- Hangs under a drone and carries its battery, a strapped load and a camera gimbal.
- Datum: centre of its four hangers, y aft. They stand on the top face at (±30, ±38), each held by a 2.2 mm screw from below.
- Battery on top: 42 mm wide, from y = -70 to 78, with 16 mm straps round it at y = ±26.
- Load: a 20 mm strap at y = 0, passing under the battery and pulling with 35 N.
- Gimbal below: rubber balls at (±21, -96.5) and (±21, -75.5), with 5 mm necks for a 2 mm plate; M2 safety screws at (±15.5, -86).
- Larger gimbal: 9 mm holes at (±33, -107) and (±33, -47).
- Radio unit on top, 20 x 20 mm, at (51, -23.5).
- Legs pass beyond x = ±63, between y = -7 and 7.
- 2,000 a year, dry outdoor use.

Everything here hangs on or lies against a flat sheet, and the balls' necks ask for 2 mm. FR4 is stiff at that thickness. A board shop drills and profiles it without a forming tool.

The load strap bends it between hangers 76 mm apart: 35 x 76 / 4 = 665 N mm. Across 66 mm of net width that gives 665 / (66 x 2² / 6) = 15 MPa, which is low for glass-epoxy.

The body is 72 mm wide, so the hangers' screws sit 6 mm inside its edge. Load slots, 24 x 3 mm at x = ±30, leave a 4.5 mm strip outside them. Battery slots, 20 x 3 mm, lie close against the pack's sides so that its straps pull straight down.

Round ears of 7 mm radius surround the 9 mm holes, with 2.5 mm of material. The sides narrow between them. A single wing reaches x = 62 for the radio unit. It ends at y = -12, ahead of the leg.

The part in FreeCAD (millimetres):

```python
"""Tray."""

import FreeCAD as App
import Part
from FreeCAD import Vector
import math

SIDES = (1, -1)
PLATE_T = 2
CLEAR_M2 = 2.3
CLEAR_TAPPING = 2.5
DAMPER_NECK = 5
RAIL_X = 30
TRAY_CLIP_Y = 38
TRAY_HALF, TRAY_WAIST, TRAY_NOSE_Y, TRAY_TAIL_Y, TRAY_TAIL_HALF = 36, 31.5, -104, 76, 25
EAR_X, EAR_YS, EAR_R, EAR_HOLE = 33, (-107, -47), 7, 9  # damper holes for a larger gimbal
WING_X, WING_YS = 62, (-35, -12)
BATTERY_W = 42
STRAP_Y, STRAP_W, STRAP_T, STRAP_SLOT = 26, 16, 1.2, 3
LOAD_SLOT_X, LOAD_SLOT_L = 30, 24  # for a 20 mm strap round the load, under the centre of mass
GIMBAL_MASS_Y = -86  # the centre of all that hangs on the dampers
GIMBAL_DAMPER_X, GIMBAL_DAMPER_YS = 21, (GIMBAL_MASS_Y - 10.5, GIMBAL_MASS_Y + 10.5)
KEEPER_X = 15.5


def corners(x, y):
    return [(i * x, j * y) for i in SIDES for j in SIDES]


GIMBAL_KEEPERS = [(s * KEEPER_X, GIMBAL_MASS_Y) for s in SIDES]
TRAY_CLIPS = corners(RAIL_X, TRAY_CLIP_Y)
GIMBAL_DAMPERS = [(s * GIMBAL_DAMPER_X, y) for y in GIMBAL_DAMPER_YS for s in SIDES]
STRAP_SLOTS = corners((BATTERY_W + STRAP_T) / 2, STRAP_Y)
TRAY_HOLES = ([((s * EAR_X, y), EAR_HOLE) for y in EAR_YS for s in SIDES] + [(p, DAMPER_NECK) for p in GIMBAL_DAMPERS]
              + [(p, CLEAR_TAPPING) for p in TRAY_CLIPS] + [(p, CLEAR_M2) for p in GIMBAL_KEEPERS])


def nose_arc(s, radius):
    """One half of the hollow nose, from the ear to the middle."""
    start = Vector(s * EAR_X, EAR_YS[0] - 5, 0)
    end = Vector(0, TRAY_NOSE_Y, 0)
    chord = end - start
    sagitta = radius - math.sqrt(radius ** 2 - (chord.Length / 2) ** 2)
    inward = Vector(s * chord.y, abs(chord.x), 0).normalize()
    return Part.Arc(start, (start + end) * 0.5 + inward * sagitta, end).toShape()


def front_edges(s):
    """One side of the outline, from the back ear to the middle of the nose."""
    front, back = EAR_YS
    return [
        Part.Arc(Vector(s * TRAY_HALF, back, 0),
                 Vector(s * TRAY_WAIST, (front + back) / 2, 0),
                 Vector(s * TRAY_HALF, front, 0)).toShape(),
        Part.LineSegment(Vector(s * TRAY_HALF, front, 0), Vector(s * EAR_X, front - 5, 0)).toShape(),
        nose_arc(s, 75),
    ]


def slot(x, y, length, width):
    """A cutter for a slot along y, with round ends."""
    r = width / 2
    h = length / 2 - r
    a, b = Vector(x + r, y - h, 0), Vector(x + r, y + h, 0)
    c, d = Vector(x - r, y + h, 0), Vector(x - r, y - h, 0)
    wire = Part.Wire([
        Part.LineSegment(a, b).toShape(),
        Part.Arc(b, Vector(x, y + h + r, 0), c).toShape(),
        Part.LineSegment(c, d).toShape(),
        Part.Arc(d, Vector(x, y - h - r, 0), a).toShape(),
    ])
    cutter = Part.Face(wire).extrude(Vector(0, 0, PLATE_T + 2))
    return cutter.translated(Vector(0, 0, -1))


def tray_plate(thickness):
    back = EAR_YS[1]
    shoulder = TRAY_CLIP_Y + 6
    tail_edges = Part.makePolygon([
        Vector(TRAY_HALF, back, 0),
        Vector(TRAY_HALF, shoulder, 0),
        Vector(TRAY_TAIL_HALF, TRAY_TAIL_Y, 0),
        Vector(-TRAY_TAIL_HALF, TRAY_TAIL_Y, 0),
        Vector(-TRAY_HALF, shoulder, 0),
        Vector(-TRAY_HALF, back, 0),
    ]).Edges
    outline = Part.Wire(tail_edges + front_edges(-1) + front_edges(1)[::-1])
    body = Part.Face(outline).extrude(Vector(0, 0, thickness))

    # each ear is turned so that its seam lies inside the plate
    ears = [Part.makeCylinder(EAR_R, thickness)
            .rotated(Vector(0, 0, 0), Vector(0, 0, 1), 180 if s > 0 else 0)
            .translated(Vector(s * EAR_X, y, 0))
            for y in EAR_YS for s in SIDES]
    # carries the video transmitter
    wing = Part.makeBox(WING_X, WING_YS[1] - WING_YS[0], thickness, Vector(0, WING_YS[0], 0))
    body = body.multiFuse(ears + [wing]).removeSplitter().Solids[0]

    outline_corners = [e for e in body.Edges
                       if e.BoundBox.ZLength > thickness / 2 and abs(e.CenterOfMass.x) > 1]
    return body.makeFillet(2, outline_corners)


holes = TRAY_HOLES
thickness = PLATE_T

plate = tray_plate(thickness)

cutters = [slot(x, y, STRAP_W + STRAP_SLOT + 1, STRAP_SLOT) for x, y in STRAP_SLOTS]
cutters += [slot(s * LOAD_SLOT_X, 0, LOAD_SLOT_L, STRAP_SLOT) for s in SIDES]
for (x, y), d in holes:
    cutters.append(Part.makeCylinder(d / 2, thickness + 2, Vector(x, y, -1)))

result = plate.cut(cutters)
Part.show(result)
```
